A 40 mm fan has to hang under the deck of a 3D printer and blow along a row of motor drivers. Please design what holds it.

Datum: the centre of the fan's mounting face, which stands upright and points to the printer's front. The fan is 40 x 40 x 10 and weighs 14 g. It has four M3 holes on a 32 square and an air opening of 38. It lies behind the datum plane, and air is drawn in through that plane.

The deck's underside is 26.5 above the datum, and the bottom cover is 23 below. The deck has two M3 studs pointing down, 12 ahead of the datum plane and 13 to either side. Each has a collar at its foot, 4.5 in diameter and 0.8 high, and takes a flange nut, 8 in diameter. The fan must come out from below with the cover off. Dry, warm air. 400 a year.

An upright face and a level one call for an angle. It is laser cut from 1.5 mm DC01, folded once and powder coated. With a 14 g fan, strength does not decide anything.

The upright flange is 44 wide and ends 21 below the fan's centre, 2 clear of the bottom cover. Its air opening is 36 in diameter, nearly the fan's own 38, and still leaves metal around the four 3.4 holes.

The foot points forward, away from the fan, so a socket reaches both nuts straight from below. It is 18 deep from the fan's face, which puts 6 of sheet beyond the studs.

The foot's holes are 5.4, to pass over the studs' 4.5 collars. The collars are 0.8 high and the sheet 1.5, so the foot lies flat on the deck and the nuts clamp it there. Their 8 flanges lap the holes by 1.3 all round; a plain M3 nut, 5.5 across flats, would find almost no seat.

The part in build123d (millimetres):

```python
"""Fan bracket, drawn about the centre of the fan's mounting face; +y, named RIGHT below, is the printer's front."""

from build123d import *

RIGHT = (0, 1, 0)
LEFT = (0, -1, 0)
UP = (0, 0, 1)
SIDES = (-1, 1)
CUT = Mode.SUBTRACT
T = 1.5
BEND = 2 * T
M3_CLEAR = 3.4
STUD_HOLE = 5.4
DECK_Z = 55
BAY_Z = DECK_Z - T
BAY_FAN, BAY_FAN_HOLES, BAY_FAN_AT, FAN_STUDS, FAN_STUD_Y = 40, 32, (66, -122, 27), 26, 12


def xy(z):
    return Plane.XY.offset(z)


def grid(dx, dy):
    return [(a * dx / 2, b * dy / 2) for a in SIDES for b in SIDES]


def patch(u, v, mode=Mode.ADD):
    """A rectangle of the sketch, between two values each way."""
    with Locations((sum(u) / 2, sum(v) / 2)):
        Rectangle(abs(u[1] - u[0]), abs(v[1] - v[0]), mode=mode)


def fold(start, end, a, b, t=T):
    """A right-angle bend about the line from start to end, between the outward directions a and b."""
    line = Vector(end) - Vector(start)
    with BuildSketch(Plane(origin=start, x_dir=a, z_dir=Vector(a).cross(Vector(b)))) as quarter:
        Circle(2 * t)
        Circle(t, mode=CUT)
        Rectangle(2 * t, 2 * t, align=Align.MIN, mode=Mode.INTERSECT)
    extrude(quarter.sketch, line.length, dir=line.normalized())


half, top = BAY_FAN / 2 + 2, BAY_Z - BAY_FAN_AT[2]
with BuildPart() as bracket:
    with BuildSketch(Plane.XZ) as web:
        patch((-half, half), (-BAY_FAN / 2 - 1, top - BEND))
        fillet(web.vertices().sort_by(Axis.Y)[:2], 2)
        Circle(18, mode=CUT)
        with Locations(grid(BAY_FAN_HOLES, BAY_FAN_HOLES)):
            Circle(M3_CLEAR / 2, mode=CUT)
    extrude(amount=T, dir=RIGHT)
    with BuildSketch(xy(top - T)) as foot:
        patch((-half, half), (BEND, FAN_STUD_Y + 6))
        fillet(foot.vertices().sort_by(Axis.Y)[-2:], 2)
        with Locations((0, FAN_STUD_Y)), GridLocations(FAN_STUDS, 0, 2, 1):
            Circle(STUD_HOLE / 2, mode=CUT)
    extrude(amount=T)
    fold((-half, BEND, top - BEND), (half, BEND, top - BEND), LEFT, UP)

result = bracket.part
```
